Please design the upright that carries the hip pivot of a knee exerciser. All heights are from the pivot's axis.

A tongue swings on a 6 mm pin. It measures 8 mm over its bush flanges, has a nose of 7 mm radius, and leans from 4° to 134° from upright, always away from the arm. The pin's head and clip need outer faces 16 mm apart. A steel box tube, 20 high and 18 wide, comes in level from the other side with its axis 35 mm down, and will be shaped to fit the post. The bed surface is 79 mm down; a rubber foot, 10 mm high with an M4 screw, goes between.

The pivot is pushed along the machine with up to 1,750 N. Patients' clothes and hands touch the post. We build 600 a year, for indoor use.

The tongue needs a fork, the arm needs solid metal to join, and both lie within 35 mm of height. That conflict shapes the part.

I turn it from 20 mm S355 bar, which welds well to the arm, and have it chrome plated with it. The top is a 10 mm radius dome. Left as cut, the slot and the flats would have sharp edges where hands and clothes touch. So their outer edges are rounded to 0.5 mm radius before plating. The slot's floors are half round, and the flats run out in the same 4.1 mm radius, so that this rounding follows them without a break. The slot is 8.2 mm wide and two flats bring the cheeks to 16 mm outside, so each is 3.9 mm thick.

A level slot would have to be about 20 mm deep for the tongue at 134°, and would end only 5 mm above the arm. A floor that slopes down at 56°, away from the arm, would run out on the arm's side in an edge of only 34°. So the slot has two level floors: 11 mm under the pivot on the arm's side, and 22 mm under it on the other. The step between them lies 2 mm from the pivot, toward the arm. The tongue has its room, with about 1 mm to spare at 134°, and the side that meets the arm stays whole. The post ends 69 mm under the pivot, with an M4 thread 14 mm deep for the rubber foot.

CAD program (CadQuery, mm):

```python
"""Hip post."""

import math

import cadquery as cq

SIDES = (-1, 1)  # near, far
PITCH = {2: 0.4, 3: 0.5, 4: 0.7, 5: 0.8, 6: 1, 8: 1.25, 12: 1.75}  # ISO metric coarse
LEAD_IN = 0.5

KNEE = (873, 0, 194)
THIGH_SLOPE = 19
THIGH_L = 260
LUG_DROP = 32
THIGH = cq.Location(KNEE) * cq.Location((0, 0, 0), (0, 1, 0), THIGH_SLOPE)
HIP = (THIGH * cq.Location((THIGH_L, 0, -LUG_DROP))).toTuple()[0]
BASE_Z = 10  # the post's underside, above the bed
M4_TAP = 14
PIVOT_BUSH = (6, 8, 4, 12)
BUSH_FLANGE_T = 1  # of the tongue's bushes
LUG_T = 6
POST_D, POST_SLOT_DEEP, POST_SLOT_STEP = 20, (11, 22), 2  # the slot is deeper away from the arm, and leaves the post whole behind the weld
POST_H = HIP[2] - BASE_Z
FORK_FLATS = 16
FORK_FLAT_L = 10
FORK_SLOT = LUG_T + 2 * BUSH_FLANGE_T + 0.2
EDGE_R = 0.5  # the outer edges of slot and flats, which hands and clothes touch


def tapped(body, d, depth):
    """A blind tapped hole in the middle of the underside, drilled three pitches deeper."""
    body = body.faces("<Z").workplane(origin=(0, 0, 0)).hole(d, depth)
    return body.faces("<Z").workplane(origin=(0, 0, 0)).hole(round(d - PITCH[d], 1), depth + 3 * PITCH[d])


def fork_jaws(body, slot_deep, step):
    """Cuts the jaws of a fork whose pin lies along x at z = 0, and whose shank goes down. The arm is at +y; the slot's second depth begins at the step."""
    for deep, end in zip(slot_deep, (POST_D, step)):
        slot = (
            cq.Workplane("XZ", origin=(0, end, 2 * POST_D - deep))
            .slot2D(4 * POST_D, FORK_SLOT, 90)
            .extrude(2 * POST_D)
        )
        body = body.cut(slot)
    flat = (
        cq.Workplane("XY")
        .box(POST_D, 2 * POST_D, 2 * POST_D, centered=(True, True, False))
        .edges("|Y")
        .fillet(FORK_SLOT / 2)
    )
    for side in SIDES:
        body = body.cut(flat.translate((side * (FORK_FLATS + POST_D) / 2, 0, -FORK_FLAT_L)))
    pin = cq.Workplane("YZ", origin=(-POST_D, 0, 0)).circle(PIVOT_BUSH[0] / 2).extrude(2 * POST_D)
    return body.cut(pin)


SHANK_OUTLINE = [(0, 0), (POST_D / 2, 0), (POST_D / 2, LEAD_IN - POST_H), (POST_D / 2 - LEAD_IN, -POST_H), (0, -POST_H)]

dome = (
    cq.Workplane("YZ")  # its seam goes with the slot
    .moveTo(0, POST_D / 2)
    .threePointArc((POST_D / 2 * math.sqrt(0.5), POST_D / 2 * math.sqrt(0.5)), (POST_D / 2, 0))
    .lineTo(0, 0)
    .close()
    .revolve(360, (0, 0), (0, 1))
)
shank = (
    cq.Workplane("XZ")
    .polyline(SHANK_OUTLINE)
    .close()
    .revolve(360, (0, 0), (0, 1))
    .rotate((0, 0, 0), (0, 0, 1), 50)  # its seam lies between slot and flat, clear of the rounded edges
)
post = fork_jaws(dome.union(shank), POST_SLOT_DEEP, POST_SLOT_STEP)
post = tapped(post, 4, M4_TAP)
post = (
    post.faces("%SPHERE")
    .edges()
    .filter(lambda e: e.Center().z > LEAD_IN)
    .fillet(EDGE_R)  # from the dome it runs on round the whole slot and both flats
)

result = post
```
